We need a bracket that ties a levelled 656 kg electrical cabinet to a concrete floor; two per cabinet, 1,600 a year. Measure from the floor, from the inner face of the cabinet's rear skirt, and from the bracket's centreline.

The skirt is 3 mm thick and starts 42 mm above the floor. It has two upright slots for M6 screws, 20 mm apart, centred 58 mm up, which allow 7 mm of levelling either way. Screws can be driven only from outside; nobody can hold a nut inside.

The floor anchor is M10. It is tightened from above through an opening that runs from 30 to 102 mm in front of the skirt face and ends 14 mm outboard of the centreline. The cabinet's underside can come down to 76 mm. A shove at the top lifts the bracket with 600 N. The floor is mopped.

The bracket has to turn an upward pull at the skirt into a pull on an anchor that a socket can reach. I make it an angle of 5 mm S235, laser-cut, folded and powder-coated against the wet floor.

The anchor hole, 11 mm, sits 44 mm from the skirt. That leaves 14 mm to the opening's rear edge and 14 mm to its outboard edge, enough for an M10 socket. The foot is 62 mm long.

The lever from anchor to the middle of the upright is 41.5 mm. Across the 33 mm left beside the anchor hole, the stress is at most 600 × 41.5 / (33 × 5² / 6) = 181 MPa, against a yield of 235. A 4 mm sheet would reach 286 MPa.

The upright is 70 mm high and stays below the cabinet's underside at its lowest. Its two M6 holes are tapped in the sheet, 20 mm apart and 58 mm up, so no nut is needed.

The part in CadQuery (millimetres):

```python
"""Floor bracket. Anchors the levelled cabinet; its floor bolt is reached through the opening in the cabinet's underside."""

import cadquery as cq

ANCHOR_W = 44
ANCHOR_FOOT = 62
ANCHOR_H = 70
ANCHOR_T = 5
ANCHOR_HOLE, ANCHOR_REACH, ANCHOR_BOLT_PITCH, ANCHOR_BOLT_Z = 11, 44, 20, 58

outer = 2 * ANCHOR_T

bracket = (
    cq.Workplane("YZ")
    .moveTo(-ANCHOR_FOOT, 0)
    .lineTo(-outer, 0)
    .tangentArcPoint((0, outer), relative=False)
    .lineTo(0, ANCHOR_H)
    .lineTo(-ANCHOR_T, ANCHOR_H)
    .lineTo(-ANCHOR_T, outer)
    .tangentArcPoint((-outer, ANCHOR_T), relative=False)
    .lineTo(-ANCHOR_FOOT, ANCHOR_T)
    .close()
    .extrude(ANCHOR_W / 2, both=True)
)

bolts = (
    cq.Workplane("XZ")
    .pushPoints([(x, ANCHOR_BOLT_Z) for x in (-ANCHOR_BOLT_PITCH / 2, ANCHOR_BOLT_PITCH / 2)])
    .circle(6 / 2)
    .extrude(ANCHOR_T)
)  # tapped M6
anchor = cq.Workplane("XY").center(0, -ANCHOR_REACH).circle(ANCHOR_HOLE / 2).extrude(ANCHOR_T)  # anchor M10

result = bracket.cut(bolts).cut(anchor)
```
